Job: the bottom of a welded electrical cabinet, closed against flour dust and splashes from below.

Datum is the cabinet's front face and its centre line. The walls stand on the floor, and their outside measures 752 mm wide by 542 deep. Two bars, 40 mm wide and 20 high, run across underneath, centred 32 and 442 mm behind the front; they carry the cabinet.

A transformer of 62 kg stands inside, centred 442 mm behind the front. Its foot is 340 × 160 mm, with four M8 threads open to below on 280 × 130 mm. It has to be removable. Apart from a welded sheet partition, nothing else stands on the floor.

Quantity: 20 a year, one per cabinet.

The heavy item stands right over the rear bar, so its weight passes through the sheet and not along it. That lets the floor be a flat 2 mm DC01 blank, 752 × 542 mm, laser-cut, welded to bars and walls and powder-coated with the cabinet. Its edges come flush with the walls' outside, which gives a clean seam all round.

The only openings are four 9 mm holes for the transformer, 140 mm to each side of the centre line and 377 and 507 mm behind the front. Their centres lie 45 mm from the bar's edges, so M8 screws go in from below and their 8 mm heads stay within the bars' 20 mm height. The screws' 13 mm heads cover the holes, and no cable passes here, so the bottom stays closed.

The part in CadQuery (millimetres):

```python
"""Cabinet floor. The origin is the middle of its underside, 271 mm behind the cabinet's front; +y points to the back, +z up."""

import cadquery as cq

CAB = dict(w=752, front=58, back=600, t=2)
TRANSFORMER = dict(y=500, feet=(280, 130))
CLEAR = {8: 9}

FLOOR_Y = (CAB["front"] + CAB["back"]) / 2
w = CAB["w"]
h = CAB["back"] - CAB["front"]
t = CAB["t"]
r = 2

result = (
    cq.Workplane("XY")
    .box(w, h, t, centered=(True, True, False))
    .edges("|Z")
    .fillet(r)
    .faces(">Z")
    .workplane(origin=(0, TRANSFORMER["y"] - FLOOR_Y, t))
    .rect(*TRANSFORMER["feet"], forConstruction=True)
    .vertices()
    .hole(CLEAR[8])
)
```
